- A boat seat's head turns on top of a fixed post. This part carries the head's weight there and centres it on the post.
- Datum: the post's end face, up positive.
- Post: 60 mm turned aluminium, tapering to 58 mm over its last 2.5 mm. Its end face is a ring from 54 to 58 mm in diameter, with two pads reaching in to 24.5 mm from the axis, about 430 mm² in all. A 16 mm spigot rises from the middle.
- Head: an as-cast bore, 66 mm at its ceiling and widening downward by 1.5° a side. The ceiling is 3 mm above the datum; the bore is free down to 38 mm below it.
- Loads: 1,200 N down; 2.2 kN sideways when the sitter leans and pushes.
- Full turns by hand, no upkeep, rain and salt, up to 70 °C.
- 12,000 a year.

One acetal moulding does both jobs: a flange for the weight and a skirt for the side load. Acetal slides on aluminium without upkeep and takes up little water.

The flange is 3 mm thick and fills the space under the ceiling. Its 48 mm hole stops just short of the post's pads, so the ring and both pads bear: 1,200 / 430 = 2.8 MPa.

The skirt reaches 20 mm down. Below the post's taper 17.5 mm of it can bear, so 2.2 kN gives 2,200 / (60 × 17.5) = 2.1 MPa on average. Its bore is 60.3 mm at the top, for 0.3 mm of play, and opens slightly downward as draft.

An as-cast bore varies more than that play. The cup is therefore slit on one side by 3 mm, so that it can close or open to the bore's size and has room to grow in the heat. Its outside follows the casting's 1.5° taper.

The slit does not keep the play, though: a cup that closes to a small bore closes on the post too. It has 0.3 mm of play on the post and 0.1 mm in the head, so a bore 0.4 mm undersize would grip the post and stop the head. The casting must therefore hold its bore to 66 ± 0.2 mm at the ceiling, which leaves 0.2 to 0.6 mm in all.

The part in OpenSCAD (millimetres):

```openscad
// Post cap. A cup over the post's end, slit so that it takes the size of the
// head's cast bore: its skirt is the side bearing, its flange the thrust face.

$fn = 180;
eps = 0.01;

// degrees: mouldings, die castings
DRAFT = 0.5;
CAST_DRAFT = 1.5;
SLOPE = tan(DRAFT);
CAST_SLOPE = tan(CAST_DRAFT);
WALL = 3;
POST_D = 60;
BEARING_PLAY = 0.3;  // on the diameter, between the skirt and the post
GUIDE_BORE = POST_D + BEARING_PLAY;
TOWER_BORE = 66;
CAP_SKIRT = 20;
CAP_HOLE = 48;
CAP_SLIT = 3;

// Arc of radius r in the corner [x, z] of a level face and a wall that
// widens downwards by draft, from angle a to angle b
function corner_arc(x, z, r, draft, a, b, steps = 24) =
    let (cx = x + r * tan(draft) - r / cos(draft), cz = z - r)
    [for (i = [0 : steps])
        let (t = a + (b - a) * i / steps)
        [cx + r * cos(t), cz + r * sin(t)]];

module cap_cup() {
    bore = GUIDE_BORE / 2;
    r = TOWER_BORE / 2 - 0.05;
    rotate_extrude()
        polygon(concat(
            [[CAP_HOLE / 2, 0]],
            // the bore's inner corner
            corner_arc(bore, 0, 0.8, DRAFT, 90, DRAFT),
            [
                [bore + CAP_SKIRT * SLOPE, -CAP_SKIRT],
                [r + (CAP_SKIRT + WALL) * CAST_SLOPE, -CAP_SKIRT]
            ],
            // the flange's outer rim
            corner_arc(r, WALL, 2, CAST_DRAFT, CAST_DRAFT, 90),
            [[CAP_HOLE / 2 + 0.1, WALL]]
        ));
}

// The slit widens upwards by a degree a side
slit_top = CAP_SLIT / 2 + (CAP_SKIRT + WALL) * tan(1);

module slit() {
    translate([0, TOWER_BORE, 0])
        rotate([90, 0, 0])
            linear_extrude(TOWER_BORE)
                polygon([
                    [-CAP_SLIT / 2, -CAP_SKIRT - eps],
                    [CAP_SLIT / 2, -CAP_SKIRT - eps],
                    [slit_top, WALL + eps],
                    [-slit_top, WALL + eps]
                ]);
}

difference() {
    cap_cup();
    slit();
}
```
